The foot of a treatment couch needs a cover at the end that faces the machine. Datum: the middle of the steel base plate's front edge, heights from its underside.

The plate is 25 thick. Its half width grows from 216 at the front to 299 at 256 back, then stays. The front corners are rounded 85, the bends in the flanks 495. M5 threads in its edge, 17 up, lie at 110 to each side in front and at 395 back on both flanks. Ribs welded on the plate reach 94 up: at 89 to 114 to each side from 75 back, and at 212 to 252 from 225 back.

A fabric bellows stands on the cover, 108 up. Its foot is 284 to each side and starts 325 back, with 105 mm corners. The lift moves inside it, so the middle must be open.

Side covers take over 450 back. A turning disc lies 17 below the datum and may not be touched. The treatment head passes 38 in front of the plate.

Expect shoes, mops and disinfectant. 400 a year.

A shallow shell with a large plan, at 400 a year, is a vacuum-forming job: one cheap tool and no welds to clean. I use 4 mm flame-retardant ABS, then trim it and rout the opening and four upright slots for the M5 screws.

The shell follows the plate's tapered outline closely, so it stands only about 5 mm in front of it and leaves over 30 to the head. Its lower edge is 6 mm above the plate's underside, 23 over the disc. The underside of its low top lies 94 up, right on the ribs. They prop it under a shoe, but no gap is left: a rib welded 0.5 mm high lifts round 5.5 mm holes off their threads, as each screw has only 0.25 mm of play in them. So the four holes are upright slots, 5.5 wide and 7 high, in which the cover can rise 1 mm. Button heads, 9.5 across, still cover them then.

The walls lean 2° so that the part leaves its tool, and the edges are rounded 14 mm, which also wipes clean. The top steps up 10 mm into a raised pad whose foot reaches about 9 mm beyond the bellows. This marks the bellows' place and keeps mop water off its foot.

The opening is 510 wide and starts 355 back, which leaves a flat ledge about 25 mm wide for the bellows to sit on. The rear edge stops 1.5 mm short of the side covers.

CAD program (build123d, mm):

```python
"""Plinth. The plate's front edge lies at Y = -524.7, with the machine toward +Y; Z = 0 is the cover's lower edge, 6 above the plate's underside. PLINTH_Z and PLINTH_SCREW_Z count from the floor, 26 below that edge."""

from functools import cache
from math import cos, radians, tan
from build123d import *

WALL = 4
PLINTH_X, PLINTH_Y, PLINTH_Z, PLINTH_SEAMS, PLINTH_GAP = 304, (-1902, -520), (26, 128), (-1775, -975), 1.5
PLINTH_SCREW_X, PLINTH_SCREW_Y, PLINTH_SCREW_Z = 110, (-1700, -1050, -920), 37
BELLOWS_X = 284
BELLOWS_Y = (-1884, -850)
BELLOWS_CORNER = 105
PLINTH_LIP = (11, 10)
SLOT_H = 7  # of the screws' upright slots: the cover can rise 1 on a rib that is welded high
X, Y, Z = Vector(1, 0, 0), Vector(0, 1, 0), Vector(0, 0, 1)
SIDES = (-1, 1)


def frame(origin, z_dir=Z, x_dir=None):
    """A place whose Z points along z_dir."""
    return Location(Plane(origin, x_dir=x_dir, z_dir=z_dir))


def block(x0, x1, y0, y1, z0, z1, mode=Mode.ADD):
    with Locations(((x0 + x1) / 2, (y0 + y1) / 2, (z0 + z1) / 2)):
        Box(abs(x1 - x0), abs(y1 - y0), abs(z1 - z0), mode=mode)


def panel(u0, u1, v0, v1, radius=0, mode=Mode.ADD):
    with Locations(((u0 + u1) / 2, (v0 + v1) / 2)):
        if radius:
            RectangleRounded(abs(u1 - u0), abs(v1 - v0), radius, mode=mode)
        else:
            Rectangle(abs(u1 - u0), abs(v1 - v0), mode=mode)


def outline(*points, inset=0):
    """A polygon through (u, v) or (u, v, corner radius), drawn inset inside these."""
    if sum(a[0] * b[1] - a[1] * b[0] for a, b in zip(points, points[1:] + points[:1])) < 0:
        points = points[::-1]
    with BuildSketch() as sketch:
        Polygon(*[p[:2] for p in points], align=None)
        for u, v, radius in (p for p in points if len(p) == 3):
            fillet(sketch.vertices().sort_by_distance((u, v, 0))[0], radius)
        if inset:
            offset(amount=-inset, kind=Kind.INTERSECTION)
    return sketch.sketch


def tub(points, depth, draft, edge, wall=0, run_out=0):
    """A drafted body on the outline through points, from its rim at Z = 0 up to its rounded floor; with wall, the room inside it."""
    slope = tan(radians(draft))
    inset = wall / cos(radians(draft))
    with BuildPart() as body:
        loft([Pos(0, 0, z) * outline(*points, inset=inset + z * slope).face() for z in (-run_out, depth - wall)], ruled=True)
        fillet(body.faces().sort_by(Axis.Z)[-1].edges(), edge - wall)
    return body.part


def cover(skin, box, wall=WALL):
    """The wall of a skin, trimmed to a box."""
    with BuildPart() as room:
        add(skin(wall))
        block(*(v + way * 10 for v, way in zip(box, SIDES * 3)), mode=Mode.INTERSECT)
    with BuildPart() as shell:
        add(skin(0))
        block(*box, mode=Mode.INTERSECT)
        add(room.part, mode=Mode.SUBTRACT)
    return shell.part


def level(z):
    return Pos(0, 0, z)


CLEAR = {3: 3.4, 4: 4.5, 5: 5.5, 6: 6.6, 8: 9, 10: 11, 12: 13.5, 16: 17.5, 20: 22}


def pierced(shell, places, width=CLEAR[5]):
    """A cover with a slot at each place on its outside; it is long in X of the place and runs in along -Z."""
    with BuildPart() as part:
        add(shell)
        for at in places:
            with BuildSketch(Plane(at * level(3))):
                SlotOverall(SLOT_H, width)
            extrude(amount=-WALL - 6, mode=Mode.SUBTRACT)
    return part.part


def plinth_outline():
    y0, y1 = PLINTH_Y
    right = [(PLINTH_X, y0, 125), (PLINTH_X, y1 - 260, 500), (PLINTH_X - 85, y1, 90)]
    return right + [(-x, y, r) for x, y, r in right[::-1]]


@cache
def plinth_skin(wall):
    """A raised pad carries the foot of the bellows."""
    (grow, rise), height = PLINTH_LIP, PLINTH_Z[1] - PLINTH_Z[0]
    with BuildPart() as body:
        add(tub(plinth_outline(), height - rise, 2, 14, wall, 40))
        add(level(height - 3 * rise) * tub(bellows_outline(grow), 3 * rise, 5, 14, wall, 3))
    return body.part


def bellows_outline(grow=0):
    return [(s * (BELLOWS_X + grow), y + way * grow, BELLOWS_CORNER + grow) for s, way, y in zip((-1, 1, 1, -1), sorted(SIDES * 2), sorted(BELLOWS_Y * 2))]


FAR = 3000
PLINTH_OPENING = (-255, 255, BELLOWS_Y[0] + 30, BELLOWS_Y[1] - 30, 60)


def plinth_screws(inset=0):
    sides = [frame((s * (PLINTH_X - inset), y, PLINTH_SCREW_Z), s * X, Z) for s in SIDES for y in PLINTH_SCREW_Y]
    return sides + [frame((k * PLINTH_SCREW_X, y - s * inset, PLINTH_SCREW_Z), s * Y, Z) for s, y in zip(SIDES, PLINTH_Y) for k in SIDES]


x0 = -FAR
y0 = PLINTH_SEAMS[1] + PLINTH_GAP
y1 = FAR

with BuildPart() as part:
    add(cover(plinth_skin, (x0, FAR, y0, y1, 0, FAR)))
    with BuildSketch(Plane.XY.offset(PLINTH_Z[1] - PLINTH_Z[0])):
        panel(*PLINTH_OPENING)
    extrude(amount=-WALL, mode=Mode.SUBTRACT)

result = pierced(part.part, [level(-PLINTH_Z[0]) * at for at in plinth_screws() if at.position.X > x0 and y0 < at.position.Y < y1])
```
